The filter basket of a pool robot is lifted out by a swinging handle, which is yours to design.

Datum: the pivot axis, at the basket's middle. Two ears on the basket hold the pivots. They have 3.5 mm holes, and their outer faces are 74.85 mm to either side. The basket's loose top is 150 mm wide, lies 4.8 mm below the axis, and must lift out under your part when that stands upright. It folds flat on to the top both ways, through 180°. Folded, it must stay within 46 mm fore and aft. The hatch is 168 mm wide, and the pivots' ends must clear it too.

A full, dripping basket pulls with 35 N. Hands are wet and the water is chlorinated. Production runs at 20,000 a year.

A U-shaped bow does it, with its legs outside the ears: 150.6 mm between them lets the top pass. It reaches 42 mm from the axis. The section is 9.6 mm deep, 4.8 mm to each side of the axis, so it lies flat on the top whichever way it is folded.

In polypropylene the grip is the weak point. With 35 N in the middle of a 159 mm span, the bending moment is 35 × 159 / 4 = 1,390 N mm. A plain bar 4 mm thick would see about 55 MPa and give way. A flat web, 2.2 mm thick and reaching 8 mm inward from the bar, brings that down to about 20 MPa.

Each leg has a 2.9 mm hole, in which a 3 mm pin grips; the pin turns freely in the ear. Pads 7.4 mm across lengthen the hole and bring the width to 162 mm, which leaves 3 mm a side for the pin's head. Two small slides in the mould form the holes.

The part in build123d (millimetres):

```python
"""Bail. It swings outside the basket's ears, so that the top lifts out under it; about its pivot."""

from math import atan2, copysign, cos, radians, tan
from build123d import *

LIGHT = 2.2
BASKET_SIZE = (92, 150)
BASKET_RIM = 205
BAIL_Z, BAIL_REACH, BAIL_HALF, BAIL_PIN = 212, 42, 80.9, (3, 8)


def span(x0, x1, y0, y1):
    return [(x0, y0), (x1, y0), (x1, y1), (x0, y1)]


def both(shape):
    return [shape, shape.mirror(Plane.XZ)]


def outline(points, z=0, r=0, grow=0):
    """A closed polygon with corners of radius r, moved outward by grow."""
    ps = [Vector(*p) for p in points]
    sense = copysign(1, sum(a.cross(b).Z for a, b in zip(ps, ps[1:] + ps[:1])))
    corners = []
    for a, b, c in zip(ps[-1:] + ps, ps, ps[1:] + ps[:1]):
        u, v = (b - a).normalized(), (c - b).normalized()
        half = sense * atan2(u.cross(v).Z, u.dot(v)) / 2
        out = Vector(u.Y + v.Y, -u.X - v.X).normalized() * sense
        p, bend = b + out * (grow / cos(half)) + Vector(0, 0, z), copysign(r, half) + grow if r else 0
        corners.append((p - u * (bend * tan(half)), p - out * (bend / cos(half) - bend), p + v * (bend * tan(half))))
    edges = []
    for corner, following in zip(corners, corners[1:] + corners[:1]):
        edges += ([Edge.make_three_point_arc(*corner)] if r else []) + [Edge.make_line(corner[2], following[0])]
    return Wire(edges)


def prism(points, z0, z1, draft=1, r=0, grow=0, on=Plane.XY):
    """The outline at z0, narrowing toward z1 by its draft."""
    if not draft:
        return on * Solid.extrude(Face(outline(points, z0, r, grow)), (0, 0, z1 - z0))
    return on * Solid.make_loft([outline(points, z0, r, grow), outline(points, z1, r, grow - abs(z1 - z0) * tan(radians(draft)))], ruled=True)


def post(d, z0, z1, draft=0.75, at=(0, 0), on=Plane.XY):
    """A round pin, d across at z0, narrowing toward z1 by its draft."""
    start, h = Plane((*at, z0), x_dir=(1, 0, 0), z_dir=(0, 0, z1 - z0)), abs(z1 - z0)
    return on * (Solid.make_cone(d / 2, d / 2 - h * tan(radians(draft)), h, start) if draft else Solid.make_cylinder(d / 2, h, start))


def hole(d, z0, z1, at=(0, 0), on=Plane.XY):
    return post(d, z0, z1, 0, at, on)


def across(points, y0=-200, y1=200, r=0, grow=0):
    """A side profile (x, z), drawn straight across; y0 and y1 count toward -Y."""
    return prism(points, y0, y1, 0, r, grow, Plane.XZ)


half, t = BASKET_SIZE[1] / 2 + 4.3, BAIL_Z - BASKET_RIM - LIGHT
with BuildPart() as bail:
    for z in (-t, t):
        add(prism(span(-BAIL_REACH, 20, -half, half), 0, z, 1, 12).cut(prism(span(4 - BAIL_REACH, 30, 4 - half, half - 4), 0, z, -1, 8)))
    add(across(span(-60, 0, -10, 10)).fuse(hole(2 * t - 0.4, -100, 100, on=Plane.XZ)), mode=Mode.INTERSECT)
    add(prism([(2 - BAIL_REACH, 10 - half), (12 - BAIL_REACH, 2 - half), (12 - BAIL_REACH, half - 2), (2 - BAIL_REACH, half - 10)], -LIGHT / 2, LIGHT / 2, 0))  # stiffens the grip
    add(both(hole(7.4, half - 1, BAIL_HALF, on=Plane.XZ)))
    add(hole(BAIL_PIN[0] - 0.1, -100, 100, on=Plane.XZ), mode=Mode.SUBTRACT)

result = bail.part
```
